- Front skin of a laboratory mixer's control panel: keeps liquid out round its windows and forms its two keys.
- Lies on a flat steel face 404 mm wide. Datum: the middle of the face's upper edge; the flat part runs from 2 to 80 mm below it.
- Two clear panes, 53 × 20 mm, flush with the steel and held only by this piece, centred 29.5 mm left and right, 31 mm down. The digits behind them light 43 × 14 mm.
- Two switches, 29.5 mm left and right, 48 mm down, under 10 mm holes in the steel. Their 3.5 mm stems end 0.5 mm above the face and travel 0.25 mm.
- Two dial shafts with 7 mm bushes, 93 mm left and right, 33 mm down, in 9 mm holes.
- Pressed with gloved fingers, wiped with 70% ethanol.
- 600 a year.

A thin film can seal the windows and keys and still bend when pressed. I take PET, 0.28 mm thick, which bears the ethanol, and glue it to the steel.

Each key is embossed hot, 0.5 mm high with a 12 mm flat top. Its underside then just meets the switch stem, so there is hardly any dead travel and no preload that could hold the switch closed. At the end of the 0.25 mm press the film is still 0.25 mm above the steel. The low, sloped edge keeps the film from being drawn thin.

The outline, 398 × 65 mm, stays on the flat part of the face, clear of the bends. The view openings are 50 × 17 mm: they show all the digits and leave 1.5 mm of film round each pane for the adhesive. The shaft holes repeat the steel's 9 mm. Openings and holes are routed after embossing, so the heat can't shift them.

The part in build123d (millimetres):

```python
"""Overlay."""

from build123d import *

UP = (Align.CENTER, Align.CENTER, Align.MIN)


def sides(x, y=0):
    return [(-x, y), (x, y)]


OVERLAY_L, OVERLAY_W, OVERLAY_T, OVERLAY_Y = 398, 65, 0.28, -35
VIEW, VIEW_R, DISPLAYS = (50, 17), 1, sides(29.5, -31)
KEY_D = 12
KEY_H = 0.5
KEYS = sides(29.5, -48)
DIALS = sides(93, -33)
SHAFT_HOLE = 9


def overlay_outline():
    with BuildSketch() as outline:
        with Locations((0, OVERLAY_Y)):
            Rectangle(OVERLAY_L, OVERLAY_W)
        with Locations(*DISPLAYS):
            RectangleRounded(*VIEW, VIEW_R, mode=Mode.SUBTRACT)
        with Locations(*DIALS):
            Circle(SHAFT_HOLE / 2, mode=Mode.SUBTRACT)
    return outline.sketch


with BuildPart() as overlay:
    extrude(overlay_outline(), OVERLAY_T)
    for z, mode in ((OVERLAY_T, Mode.ADD), (0, Mode.SUBTRACT)):  # embossed keys
        with Locations(*[(x, y, z) for x, y in KEYS]):
            Cone(KEY_D / 2 + KEY_H, KEY_D / 2, KEY_H, align=UP, mode=mode)

result = overlay.part
```
